An operator at the bench has to see whether a chemical valve is open. The marker for this rides on the valve's piston, which rises 6.4 mm to open.

The piston ends in a hollow post, 15 mm across, tapped M8 for 18 mm. Take the post's top, with the valve shut, as zero. A round hole in the cap, 11.4 mm across, begins 8 mm above that and ends at the cap's top, 12.8 mm up. Shut, the marker must not stand out.

The spring room under the cap has no other vent and breathes about 28 cm³ a stroke past the marker. There is no load beyond a knock, but there are acid fumes. Quantity: 5,000 a year.

The marker carries no load, so cheap PP does, and it stands the fumes. It is injection moulded in red: paint could wear off in the hole.

The head is 12 mm high, so it lies 0.8 mm below the cap's top when shut and stands 12 + 6.4 - 12.8 = 5.6 mm proud when open. It is 10.4 mm across at the top and drafted to 10.7 at its foot. In the 11.4 mm hole that leaves at least 0.3 mm all round, open or shut, for the spring room to breathe.

The M8 shank is 16 mm long, two diameters, and the head's foot lands on the post. A 4 mm hollow runs up from below and leaves 2.5 mm under the top, which avoids a sink mark on the face that is seen. The walls are not even, about 2 mm in the shank and 3.5 mm round the head, as the hollow has to pass through the shank. The head's side may sink a little, which only widens the gap. The mould parts under the head.

CAD program (build123d, mm):

```python
"""Indicator."""

from math import radians, tan
from build123d import *

CORE_DRAFT = tan(radians(0.6))
M8 = (8, 1.25, 6.8)
INDICATOR_R, INDICATOR_TOP = 5.2, 146
INDICATOR_SHANK = 2 * M8[0]
PISTON_Z = 82.5
POST_TOP = 51.5


def section(*corners, plane=Plane.XZ):
    """A closed outline through (radius, height) corners; a third number rounds that corner."""
    with BuildSketch(plane) as sketch:
        Polygon(*[corner[:2] for corner in corners], align=None)
        for u, v, radius in (corner for corner in corners if len(corner) == 3):
            fillet(sketch.vertices().sort_by_distance((u, v, 0))[0], radius)
    return sketch.sketch


top, r, hollow = INDICATOR_TOP - PISTON_Z - POST_TOP, M8[0] / 2, 2
with BuildPart() as indicator:
    revolve(section((hollow, -INDICATOR_SHANK), (r - 0.8, -INDICATOR_SHANK), (r, 0.8 - INDICATOR_SHANK), (r, 0),
                    (INDICATOR_R + top * CORE_DRAFT, 0), (INDICATOR_R, top, 0.5), (0, top), (0, top - 2.5),
                    (hollow - 0.3, top - 2.5, 1)))

result = indicator.part
```
